This shaft takes a belt pulley's torque into the strain wave reducer that bends a robot's wrist: 3.8 N m at peak, at up to 3,200 rpm. Zero is the reducer's seat, plus into the reducer. The pulley, bore 14, lies from −28.5 to −9, and its belt pulls 250 N sideways at −23.5. A 15×28×7 ball bearing sits at −9 to −2, and a 9×20×6 one at 33 to 39, behind a loose spacer from 24.5. The wave generator, bore 14, fills 7 to 24.5 and must be spared the belt's pull. A lip seal for a 20 mm shaft touches at 3 to 5 and holds the grease in. Both hubs have keyways for 5 mm keys. 1,200 a year.

The belt pulls outside both bearings, 18 mm beyond the first. The small bearing at the tip answers with 250 × 18 / 41.5 = 108 N, so the generator carries none of it.

A collar of 20 mm in the middle does three things. It is the seal's track, clear of both key seats; the generator is drawn against one side of it, and bearing and pulley against the other. M4 and M5 threads in the ends do the drawing. The shaft's ends stop 0.5 mm short of each stack, so that the screws clamp the hubs and not the shaft. The 15 mm journal likewise ends at −8.5, 0.5 mm short of the bearing's face. The bearing's ring may be up to 0.12 mm narrower than 7 mm; with a journal flush at −9 the pulley would then land on the journal's step and leave the ring unclamped.

Strength is no issue: even counting only an 11 mm core beside the 3 mm deep key seat, twist gives 15 MPa, and the belt's pull bends it with 250 × 11.5 / 131 = 22 MPa at the seat's inner end.

The shaft is turned from C45, and the two seats, each 14 mm long, are milled on one side. The seal slides at 3.4 m/s, so its track is hardened and ground. A 20° cone leads the lip on.

CAD program (CadQuery, mm):

```python
"""J5 input shaft."""

import math
import cadquery as cq

LEAD = 0.5  # lead-in chamfer of seats and spigots
PLAY = 0.04  # off the diameter of a pilot or spigot
GRIP = 0.02  # interference of a bearing's journal
PITCH = {4: 0.7, 5: 0.8}
DRILL_POINT = 140

MOTOR_SHAFT = 14
WAVE_BACK = 7
WAVE_HUB = (-2, 24.5)  # ends of the wave generator's hub; on J5 the shaft's collar takes the place of its rear part
BEARINGS = {"6902": (15, 28, 7), "699": (9, 20, 6)}
J5_SEAL = (20, 35, 6)
SEAL_CONE, SEAL_LEADS = 20, {20: 2}  # ISO 6194-1: what a lead-in takes off a shaft

INPUT_END = -28  # of the J5 input shaft, from the reducer's seat
TIP_BEARING = 33  # it runs in the flexspline's bore, and keeps the belt's pull off the wave generator
INPUT_TIP = TIP_BEARING + BEARINGS["699"][2] - 0.5


def steps(*rows):
    """One side of a turned section from (diameter, start, end) rows."""
    return [point for d, start, end in rows for point in ((d / 2, start), (d / 2, end))]


def turned(profile):
    """Revolves a half section of (radius, height) about the z axis."""
    return cq.Workplane("XZ").polyline(profile).close().revolve(360, (0, 0, 0), (0, 1, 0))


def seal_cone(seal):
    """Small diameter and length of the lead-in of a seal's track."""
    return seal[0] - SEAL_LEADS[seal[0]], SEAL_LEADS[seal[0]] / 2 / math.tan(math.radians(SEAL_CONE))


def thread(d, mouth, floor):
    """A tapped hole on the z axis, with its drilled core."""
    way = math.copysign(1, floor - mouth)
    core = round(d - PITCH[d] + 0.01, 1) / 2
    deep = floor + way * 2 * PITCH[d]
    point = deep + way * core / math.tan(math.radians(DRILL_POINT / 2))
    return turned([(0, mouth), (d / 2, mouth), (d / 2, floor), (core, floor), (core, deep), (0, point)])


INPUT_BEARING = WAVE_HUB[0] - BEARINGS["6902"][2]
INPUT_JOURNAL = INPUT_BEARING + 0.5  # short of the bearing's face, so that the pulley clamps the ring and not the shaft
INPUT_KEY, INPUT_KEYS = (14, 5, 3), (-19, 15.5)  # long, wide, sunk; places
INPUT_LEAD, INPUT_TRACK = seal_cone(J5_SEAL), 1.5  # the lip runs on a hard, ground collar of the shaft, between the two key seats

outside = steps(
    (14 - PLAY / 2, INPUT_END, INPUT_JOURNAL),
    (BEARINGS["6902"][0] + GRIP / 2, INPUT_JOURNAL, WAVE_HUB[0]),
    (INPUT_LEAD[0], WAVE_HUB[0], INPUT_TRACK - INPUT_LEAD[1]),
    (J5_SEAL[0], INPUT_TRACK, WAVE_BACK),
    (14 - PLAY / 2, WAVE_BACK, WAVE_HUB[1] - 0.5),
    (BEARINGS["699"][0] - PLAY / 4, WAVE_HUB[1] - 0.5, INPUT_TIP),
)

shaft = turned([(0, INPUT_END), *outside, (0, INPUT_TIP)])
shaft = shaft.faces("<Z or >Z").edges().chamfer(LEAD)

shaft = shaft.cut(thread(5, INPUT_END, INPUT_END + 11))
shaft = shaft.cut(thread(4, INPUT_TIP, INPUT_TIP - 8))

key_seats = (
    cq.Workplane("YZ", origin=(MOTOR_SHAFT / 2 - INPUT_KEY[2], 0, 0))
    .pushPoints([(0, z) for z in INPUT_KEYS])
    .slot2D(INPUT_KEY[0], INPUT_KEY[1], 90)
    .extrude(INPUT_KEY[1])
)

result = shaft.cut(key_seats)
```
